- Two of these make the main reach of a microscope arm that swings level. The second hangs upside down under the first; one part must serve both places.
- Datum: the first pivot, on the face that bears on 28 mm thrust washers. The second pivot is parallel, 315 mm along.
- Each eye is 25.5 mm long and takes a pressed bush, 18 outside and 25 long, or a pin's 18.04 mm seat.
- Beyond the eye sits a pin head or a stack of drag parts, up to 21.5 mm across and 4.35 high. Neither may stand proud.
- A fixed sleeve passes 17 mm from the shoulder axis.
- The shoulder carries 130 N m at worst.
- A 50 N head, 150 mm beyond a post 731 mm from the shoulder, may bend the links by 2.5 mm there.
- At most 1 kg each.
- Indoors, wiped with ethanol; 2,000 a year.

Stiffness and mass pull against each other here. A solid 28 × 30 bar in 6061-T6 drops 50 × 731³ / (3 × 69,000 × 63,000) = 1.5 mm over the whole reach, and the head's offset adds 0.5. The link weighs 0.73 kg; in steel it would be 2.1.

The height is the 25.5 mm eye plus a recess 4.5 deep, which hides the pin head or the drag parts. The recess is 22 across and leaves 3 mm of wall at each side.

The eye is the weak section. Counting only the 5 mm walls beside the 18 mm bore, it sees 130,000 / (10 × 25.5² / 6) = 120 MPa, under half the yield.

Both ends are arcs of 16 mm about their pivots, so the link turns past the sleeve with 1 mm to spare.

It is milled from bar. Both recesses open on one face, so both eyes can be bored in one set-up and come out parallel. Edges are chamfered 0.5 mm, and the link is anodised black.

CAD program (OpenSCAD, mm):

```openscad
// Long link.

$fn = 96;

EDGE = 0.5;
LINK_L = 315;
LINK_W = 28;
LINK_H = 30;
LINK_R = 16;
RECESS_D = 22;
RECESS_H = 4.5;
EYE_D = 18;

eps = 0.01;

// A bar whose ends are arcs about the two pivots.
module link_body() {
    intersection() {
        // round ends, chamfered top and bottom
        hull()
            for (x = [0, LINK_L])
                translate([x, 0, 0]) {
                    cylinder(r = LINK_R - EDGE, h = LINK_H);
                    translate([0, 0, EDGE])
                        cylinder(r = LINK_R, h = LINK_H - 2 * EDGE);
                }

        // flat sides, chamfered top and bottom
        translate([-LINK_R - 1, 0, 0])
            rotate([90, 0, 90])
                linear_extrude(LINK_L + 2 * LINK_R + 2)
                    polygon([
                        [-LINK_W / 2 + EDGE, 0],
                        [LINK_W / 2 - EDGE, 0],
                        [LINK_W / 2, EDGE],
                        [LINK_W / 2, LINK_H - EDGE],
                        [LINK_W / 2 - EDGE, LINK_H],
                        [-LINK_W / 2 + EDGE, LINK_H],
                        [-LINK_W / 2, LINK_H - EDGE],
                        [-LINK_W / 2, EDGE]
                    ]);
    }
}

// A through eye with a recess in the top face.
module eye() {
    translate([0, 0, -eps])
        cylinder(d = EYE_D, h = LINK_H + 2 * eps);
    translate([0, 0, LINK_H - RECESS_H])
        cylinder(d = RECESS_D, h = RECESS_H + eps);
}

difference() {
    link_body();
    for (x = [0, LINK_L])
        translate([x, 0, 0])
            eye();
}
```
